Filtered oil leaves the side of an upright filter can and has to be shared out between four connections. We want one header for this, fixed for good in the steel can's wall and running forward, level.

The can is 203.2 mm outside with a 6.5 mm wall, and holds an element of 155 mm. Distances forward from the can's axis:
- 160 mm: steel pipe, 26.9 mm, to the right, for oil injection;
- 220 mm: tube connector, upward, for the bearings;
- 270 mm: tube connector, upward, for the hydraulics;
- 270 mm: pressure transmitter, downward.

The last three have G1/4 threads 12 mm long, hexagons of 22 mm and flat sealing faces. Up to 150 l/min passes at no more than 20.7 bar. Loose chips or scale would go straight into the bearings. Yearly need: 60.

Three threaded branches on a thin pipe would each need a welded boss. A solid S355 bar of 76 mm has room for the ports in its own wall, which leaves only the welds to the can and the injection pipe, and an inside that can be cleaned beforehand.

A 36 mm bore from the can's end carries 150 l/min at 2.5 m/s. It stops 15 mm short of the front, so no cap is needed. Around it 20 mm of wall remains. Flats milled 3 mm deep, above and below, give the connectors a seat 29.6 mm wide and still leave 17 mm for threads 15 mm deep.

The injection pipe sits in a socket 12 mm deep, which holds it for welding.

The header is 212 mm long and ends 88 mm from the can's axis. That leaves 10.5 mm to the element, and π × 36 × 10.5 = 1,190 mm² for the oil to enter, more than the bore's 1,020 mm².

The part in OpenSCAD (millimetres):

```openscad
// Oil header. It lies along y, with its axis at x = z = 0; the can's axis stands at y = 1930.
// Forward is -y, up is +z, and right, as seen from the front, is +x.
// HEADER_Z is the axis's height in the package, and only serves to place the flats.

$fn = 192;
eps = 0.01;

DN20_D = 26.9;
G14_D = 13.16;
G14_GRIP = 12;
G14_PITCH = 1.337;

HEADER_Z = 1620;
HEADER_D = 76;
HEADER_Y = [1630, 1842];
INJECTION_TAP_Y = 1770;
BEARING_TAP_Y = 1710;
HYDRAULIC_TAP_Y = 1660;
HEADER_TOP = HEADER_Z + HEADER_D / 2 - 3;
HEADER_FLAT_Y = BEARING_TAP_Y + 30;
HEADER_SOCKET = 26;

// Directions of drilling, as rotations of +z
UP = [0, 0, 0];
DOWN = [180, 0, 0];
MINUS_X = [0, -90, 0];
MINUS_Y = [90, 0, 0];

module hole(d, place, way, depth) {
    translate(place)
        rotate(way)
            translate([0, 0, -eps])
                cylinder(d = d, h = depth + eps);
}

// Tapped to its depth, and drilled deeper at the core size.
module tapped(d, pitch, place, way, depth) {
    hole(d, place, way, depth);
    hole(round((d - pitch) * 10) / 10, place, way, depth + ceil(2 * pitch));
}

// A tapped port with the drilling behind it.
module ported(place, way, d, depth) {
    tapped(G14_D, G14_PITCH, place, way, G14_GRIP + 3);
    hole(d, place, way, depth);
}

module oil_header_holes() {
    top = HEADER_TOP - HEADER_Z;
    side = [HEADER_D / 2, INJECTION_TAP_Y, 0];

    hole(36, [0, HEADER_Y[1], 0], MINUS_Y, HEADER_Y[1] - HEADER_Y[0] - 15);
    hole(19, side, MINUS_X, HEADER_D / 2 - 12);
    hole(DN20_D + 0.3, side, MINUS_X, HEADER_D / 2 - HEADER_SOCKET);

    for (y = [BEARING_TAP_Y, HYDRAULIC_TAP_Y])
        ported([0, y, top], DOWN, 8, top - 12);
    ported([0, HYDRAULIC_TAP_Y, -top], UP, 8, top - 12);
}

module header() {
    r = HEADER_D / 2;
    start = HEADER_Y[0];
    end = HEADER_Y[1];
    flat = HEADER_TOP - HEADER_Z;

    difference() {
        rotate([-90, 0, 0])
            rotate_extrude()
                polygon([[0, start], [r - 2, start], [r, start + 2], [r, end], [0, end]]);

        for (i = [0, 1])
            mirror([0, 0, i])
                translate([-r - 1, start - 1, flat])
                    cube([2 * r + 2, HEADER_FLAT_Y - start + 1, r - flat + 1]);

        oil_header_holes();
    }
}

header();
```
